- Four of these hold an electronics tray above a power distribution board in a drone's body.
- Datum: the board's top face. The posts stand at radius 54 mm, at 30°, 150°, 210° and 330°.
- From below, an M3 screw through the board reaches 5 mm into the post.
- From above, an M3 screw through the tray reaches 6 mm in.
- Sockets on the board are 8.5 mm high, and 4 mm leads leave them under the tray. The nearest socket's side is 19 mm from a post's axis.
- The tray and the equipment on it stand 32 mm high. The cover's inside is 58 mm above the datum.
- Load: tray and equipment together weigh about 0.18 kg; rotor vibration.
- 600 a year.

The height has a window. The post must clear sockets of 8.5 mm and their leads, and can't exceed 58 − 32 = 26 mm. At 18 mm there is 9.5 mm over the sockets for wiring and 8 mm left under the cover.

The load is tiny, so the thread sets the diameter: 6 mm leaves 1.5 mm of wall round an M3. It is turned from 6061 bar, with ends faced square so that the tray sits flat, and 0.3 mm chamfers.

Both ends are tapped 7 mm deep, more than either screw reaches. Two blind holes of the usual 8.5 mm would leave a 1 mm web between them. I drill 2.5 mm right through instead, in one pass. The two ends are alike, so the post can't be fitted upside down.

CAD program (build123d, mm):

```python
"""Tray post."""

from build123d import *

M3 = 3
M3_CORE = 2.5
TAP_DEPTH, DRILL_DEPTH = 7, 8.5  # blind M3 holes
POST_D = 6
TRAY_POST_H = 18
HIGH = (Align.CENTER, Align.CENTER, Align.MAX)


def lathed(*points):
    """A half section (radius, z) to revolve about Z."""
    with BuildSketch(Plane.XZ) as section:
        Polygon(*points, align=None)
    return section.sketch


def blind_m3():
    """A blind M3 hole that goes down from z = 0."""
    with BuildPart() as hole:
        Cylinder(M3 / 2, TAP_DEPTH, align=HIGH)
        Cylinder(M3_CORE / 2, DRILL_DEPTH, align=HIGH)
    return hole.part


def round_post(height):
    return lathed((0, 0), (POST_D / 2 - 0.3, 0), (POST_D / 2, 0.3), (POST_D / 2, height - 0.3), (POST_D / 2 - 0.3, height), (0, height))


with BuildPart() as part:
    revolve(round_post(TRAY_POST_H))
    with Locations(Pos(0, 0, TRAY_POST_H), Rot(180, 0, 0)):
        add(blind_m3(), mode=Mode.SUBTRACT)
    Hole(M3_CORE / 2)

result = part.part
```
